- Lever on a model glider's control surface, turned by a wire from the servo. The same part must serve both ailerons, elevator and rudder.
- Datum: 0.2 mm behind the front edge of its pocket, x toward the servo, z out of the surface from the pocket's floor.
- Pocket in foam: 14.4 x 9.4 mm, 0.7 mm deep. The hinge line lies at x = 5.5.
- A brass barrel, 3.9 mm across, must turn freely in it, with its axis parallel to the hinge at x = 4, z = 12. A 1 mm wire crosses the barrel 2.8 mm below its head.
- The barrel is 6.2 mm long under its head.
- Pull or push: 16 N with the servo stalled.
- Sun and rain.
- 20,000 a year.

Twenty thousand small identical levers justify an injection mould. ASA stands sunlight.

Two uprights hold the barrel on both sides of the wire, so the pull doesn't tilt it. They stand 2.8 mm apart at the foot and slightly more above, for the slide to draw. Each has a 4.1 mm hole in a round eye of 3.6 mm radius. The uprights lean forward and bring the hole within 1.5 mm of the hinge line, which keeps up and down throws nearly equal. The part is symmetrical about its middle plane, so the barrel can enter from either side and one mould serves all four surfaces.

At their foot the uprights are about 11 mm long and 2.6 mm thick together. Stalled, the servo bends them with 16 × 10.7 = 171 N mm, only about 3 MPa. The 14 x 9 mm base is there for the foam, which needs the glue area.

CAD program (CadQuery, mm):

```python
"""Horn. Two uprights on a base; x looks toward the servo."""

from math import radians, tan
import cadquery as cq

HORN_L = 14
HORN_W = 9
HORN_BASE = 1.3
HORN_EYE, HORN_EYE_R, HORN_GAP, HORN_CHEEK = (4, 12), 3.6, 2.8, 1.3
CLAMP_D = 4


def horn_gap():
    """The room between the uprights."""
    top = HORN_EYE[1] + HORN_EYE_R + 1.5
    wide = HORN_GAP / 2 + 0.15
    narrow = wide - (top - HORN_BASE) * tan(radians(0.55))
    return (
        cq.Workplane("YZ", origin=(-HORN_L - 2, 0, 0))
        .polyline([(-narrow, HORN_BASE), (narrow, HORN_BASE), (wide, top), (-wide, top)])
        .close()
        .extrude(2 * HORN_L + 2)
    )


(eye_x, eye_z), half = HORN_EYE, HORN_GAP / 2 + HORN_CHEEK

base = (
    cq.Workplane("XZ")
    .moveTo(-HORN_L / 2, HORN_BASE / 2)
    .rect(HORN_L, HORN_BASE)
    .extrude(HORN_W / 2, taper=0.6)
)
arm = (
    cq.Workplane("XZ")
    .polyline([
        (2 - HORN_L, HORN_BASE / 2),
        (-0.6, HORN_BASE / 2),
        (eye_x + 2.5, eye_z - 2.2),
        (eye_x - 2.2, eye_z + 2.5),
    ])
    .close()
    .extrude(half, taper=1)
)
eye = cq.Workplane("XZ").moveTo(eye_x, eye_z).circle(HORN_EYE_R).extrude(half, taper=1)
clamp_hole = (
    cq.Workplane("XZ", origin=(0, HORN_W / 2, 0))
    .moveTo(eye_x, eye_z)
    .circle(CLAMP_D / 2 + 0.05)
    .extrude(HORN_W)
)

horn = (
    base.union(arm)
    .union(eye)
    .mirror("XZ", union=True)
    .cut(clamp_hole)
    .cut(horn_gap())
)

result = horn
```
